Under the arm of a doner-slicing robot hangs a thin splash strip that keeps the knife's spray off the operator. Design the piece that joins the strip to the arm.

- The arm's underside is flat 2 mm stainless sheet, closed from below.
- The strip is 1.2 mm stainless, 194 mm long, with an upright flange 9 mm high whose top meets the arm.
- Four 3 mm rivets hold the flange, 34 and 69 mm to each side of the middle, 3.5 mm below the arm.
- Load: a wiping hand, 20 N on the strip's edge, 25 mm in front.
- Spray of fat, daily washing. 300 a year.

Blind rivets up into the closed arm would pierce it where fat sprays, and the strip's upright flange has nothing to lie against there, so the strip needs a backing that can be welded on. The simplest is a flat bar of 2 mm 304 sheet, 194 by 9 mm, laser cut with its four 3.2 mm holes. It backs the strip's flange over its full length and ends level with it.

The wiping load gives 20 x 25 = 500 N mm over a root of 194 by 2 mm, about 4 MPa. The thickness is there for welding and for the rivets to pull against. The rivet heads, 5.3 mm across, come within 0.9 mm of the arm, so the weld runs in the stretches between them. Weld and rivets alone would leave the bar's seam open at each head, the flange's top open along all 194 mm, and the lap between bar and flange open at its edges. Fat would creep in there where washing doesn't reach it, and the joint wouldn't be fit for daily washing. So after welding, once the steel is cool and degreased, all these seams are closed with a 3 mm bead of food-grade silicone, which also fills the 0.9 mm above the heads. It is smoothed to wipe clean, and where it ever lifts it is cut out and laid anew.

The model, in build123d:

```python
"""Strip holder, drawn where it sits in the machine: x = 0 is the strip's middle,
z = 910 the arm's underside, and the strip lies in front, toward -y."""

import math
from build123d import *

SHELL_T = 1.2
ARM_T = 2.0


def grid(us, vs):
    return [(u, v) for u in us for v in vs]


ARM_Z = (910, 959)
STRIP_HALF, STRIP_Y, STRIP_Z, STRIP_RIVETS = 97, (-355, -330), 901, grid((-69, -34, 34, 69), (906.5,))
UP = (0, 0, 1)
RIGHT = (1, 0, 0)
BACK = (0, 1, 0)


def across(axis, at):
    """The plane across an axis; its sketches use the other two coordinates in their usual order."""
    return {"x": Plane.YZ.offset(at), "y": Plane.XZ.offset(-at), "z": Plane.XY.offset(at)}[axis]


def outline(points):
    """A face from its corners; a third number rounds that corner."""
    path, count = [], len(points)
    for k, point in enumerate(points):
        here, before, after = (Vector(*p[:2]) for p in (point, points[k - 1], points[(k + 1) % count]))
        if len(point) < 3 or not point[2]:
            path.append([here])
            continue
        a, b = (before - here).normalized(), (after - here).normalized()
        half = math.radians(a.get_angle(b)) / 2
        back, rise = point[2] / math.tan(half), point[2] / math.sin(half) - point[2]
        path.append([here + a * back, here + (a + b).normalized() * rise, here + b * back])
    edges = []
    for here, after in zip(path, path[1:] + path[:1]):
        if len(here) == 3:
            edges.append(Edge.make_three_point_arc(*here))
        if (after[0] - here[-1]).length > 1e-6:
            edges.append(Edge.make_line(here[-1], after[0]))
    return Face(Wire(edges))


def oblong(us, vs, radius=0):
    return [(us[0], vs[0], radius), (us[1], vs[0], radius), (us[1], vs[1], radius), (us[0], vs[1], radius)]


def ring(centre, d):
    return Face(Wire.make_circle(d / 2, Plane((*centre, 0))))


def plate(axis, span, *shapes, mode=Mode.ADD):
    """Extrudes outlines along an axis, between two coordinates."""
    way = {"x": RIGHT, "y": BACK, "z": UP}[axis]
    faces = [across(axis, span[0]).location * (s if isinstance(s, Face) else outline(s)) for s in shapes]
    extrude(faces, amount=span[1] - span[0], dir=way, mode=mode)


def window(axis, span, *shapes):
    plate(axis, span, *shapes, mode=Mode.SUBTRACT)


def holes(axis, span, d, spots=((0, 0),)):
    window(axis, span, *(ring(spot, d) for spot in spots))


STRIP_BACK = STRIP_Y[1] + SHELL_T

# Welded to the arm between the rivet heads; then all seams of arm, bar and flange are closed with silicone
span = (STRIP_BACK, STRIP_BACK + ARM_T)
with BuildPart() as part:
    plate("y", span, oblong((-STRIP_HALF, STRIP_HALF), (STRIP_Z, ARM_Z[0])))
    holes("y", span, 3.2, STRIP_RIVETS)

result = part.part
```
